A plate on each side of a track's drive sprocket holds the shaft's bearing; with four to a chassis, 4,000 are needed a year. All sizes run from the shaft axis. The bearing unit bolts to the outer face with two M14 bolts, 72 mm above and below the axis, in 16 mm holes that leave play for lining up. The middle of its bearing lies 21 mm out from that face. There is no access for nuts behind. The 40 mm shaft goes in from outside with its key fitted, which stands 23 mm from the axis. The frame offers a vertical face to weld to, 170 mm forward, 60 mm high and centred 55 mm below the axis; its corners are rounded by 8 mm, which leaves 44 mm flat. The rubber track turns round the plate with its inner face at 100 mm radius. A stone in the track pulls each plate forward with 6.3 kN and down with 1.7 kN.

The load runs along the plate, 27 mm outside its middle, and a flat plate bears that too, so I laser-cut it from S235. With no access for nuts, the M14 holes are drilled and tapped in the plate itself. That sets the thickness at 12 mm, for 12 mm of thread.

The front edge covers the full 60 mm of the frame's face, but I count only the flat 44 mm. The forward pull acts 55 mm above the middle of that edge: 6.3 kN x 55 = 347 N m. The downward pull bends it the other way, with 1.7 kN x 170 = 289 N m. The 58 N m that remain on 12 x 44² / 6 = 3,872 mm³ are 15 MPa in the plate, with 12 MPa of direct push on top. The forward pull also bends the plate sideways: 6.3 kN x 27 = 170 N m on 44 x 12² / 6 = 1,056 mm³ is 161 MPa. Together that makes 188 MPa, under the 235 MPa at which S235 yields.

The ears end 21 mm past the bolt centres, 93 mm from the axis, which leaves 7 mm to the track. A 56 mm hole lets the shaft through with its key, 5 mm clear. From the upper ear the outline slopes straight to the frame, and the lower edge runs nearly level to it.

The part in CadQuery (millimetres):

```python
"""Sprocket plate. x runs forward from the shaft, y up."""

import cadquery as cq

SIDES = (-1, 1)
AXIS_Z = 290  # shaft axis, above the floor
FRAME_Z = 235  # middle of the frame's face, above the floor
REAR_Y = 190
TUBE_H = 60
CROSS_W = 40
ARM_T = 12
ARM_HOLE_D = 56
ARM_EAR_R = 21
ARM_BACK_R = 53
UNIT_BOLTS = 144
UNIT_BOLT_D = 14
FRAME_TOP, FRAME_LOW = FRAME_Z + TUBE_H / 2, FRAME_Z - TUBE_H / 2
REAR_FACE_Y = REAR_Y - CROSS_W / 2
UNIT_HOLES = [(0, q * UNIT_BOLTS / 2) for q in SIDES]

low, top = FRAME_LOW - AXIS_Z, FRAME_TOP - AXIS_Z
ear = UNIT_BOLTS / 2 + ARM_EAR_R
outline = [(REAR_FACE_Y, low), (REAR_FACE_Y, top), (ARM_EAR_R, ear), (-ARM_EAR_R, ear), (-ARM_BACK_R, ARM_EAR_R),
           (-ARM_BACK_R, -ARM_EAR_R), (-ARM_EAR_R, -ear), (ARM_EAR_R, -ear), (ARM_BACK_R + ARM_EAR_R, low)]
plate = (
    cq.Workplane("XY")
    .polyline(outline).close()
    .extrude(ARM_T)
    .edges("|Z and (not >X)").fillet(ARM_EAR_R)
    .faces(">Z").workplane(origin=(0, 0, 0))
    .hole(ARM_HOLE_D)
    .pushPoints(UNIT_HOLES).hole(UNIT_BOLT_D)  # tapped
)

result = plate
```
